- Outermost piece at each end of a slide's carriage: pushes chips off the rail before they reach the rubber seal behind it, and backs that seal.
- Datum: screw axis; positions are (across, up) in mm.
- Rail inside: walls 35 apart, floor at -8.3, a channel 14 wide down to -10.3. It must not touch the rail.
- Screw 8 mm, turning.
- M2.5 screws with 4.7 mm heads at (±14, 4.8); a plastic grease collar of 4.6 mm at (8.8, 6.3).
- The seal and cap behind reach up to 9.6.
- At the end of travel two elastic bumpers, 7.4 mm across, strike it at (±11, -3), with up to about 1.3 kN each in an overrun.
- At most 1 mm thick. Two per slide, 2,000 a year.

Chips and bumpers both meet this piece first, so it is steel: a plate of DC01, 0.8 mm thick and blackened.

Its outline follows the rail at a small distance. At 33.8 mm wide it leaves 0.6 mm to each wall, and its lower edge at -7.5 leaves 0.8 mm to the floor. A tongue 12 mm wide dips to -9.5, again 0.8 mm off the channel's bottom. Larger chips are pushed along, and the finer dust is left to the rubber lip. It has no points in the rail's raceways; only the seal wipes those.

The middle hole is 9 mm, 0.5 mm clear of the screw all round. The screws get 2.9 mm holes and the grease collar 5 mm.

A flat blank with a handful of holes needs no die. It is laser cut, holes first, and tumbled to take off the burr that would otherwise face the seal.

The part in CadQuery (millimetres):

```python
"""Scraper."""

import cadquery as cq

CLEARANCE = {2.5: 2.9, 3: 3.4, 4: 4.5}
BLOCK_W = 33.8
BLOCK_BOTTOM = -7.5
BELLY_W, BELLY = 12, -9.5
SCRAPER_T = 0.8
CAP_TOP, CAP_CORNER = 9.6, 1
CAP_SCREW_Y, CAP_SCREW_Z = 14, 4.8
PORT_Y = 8.8
PORT_Z = 6.3
SCRAPER_BORE, SCRAPER_PORT = 9, 5
SIDES = (-1, 1)
CAP_SCREWS = [(s * CAP_SCREW_Y, CAP_SCREW_Z) for s in SIDES]

plate = (
    cq.Workplane("YZ", origin=(0, 0, BLOCK_BOTTOM))
    .box(BLOCK_W, CAP_TOP - BLOCK_BOTTOM, SCRAPER_T, centered=(True, False, False))
    .edges("|X")
    .fillet(CAP_CORNER)
)

# The belly reaches down into the rail's channel.
belly = (
    cq.Workplane("YZ", origin=(0, 0, BELLY))
    .box(BELLY_W, -BELLY, SCRAPER_T, centered=(True, False, False))
    .edges("|X and <Z")
    .fillet(CAP_CORNER)
)

holes = (
    cq.Workplane("YZ")
    .circle(SCRAPER_BORE / 2)
    .pushPoints(CAP_SCREWS)
    .circle(CLEARANCE[2.5] / 2)
    .pushPoints([(PORT_Y, PORT_Z)])
    .circle(SCRAPER_PORT / 2)
    .extrude(SCRAPER_T)
)

result = plate.union(belly).cut(holes)
```
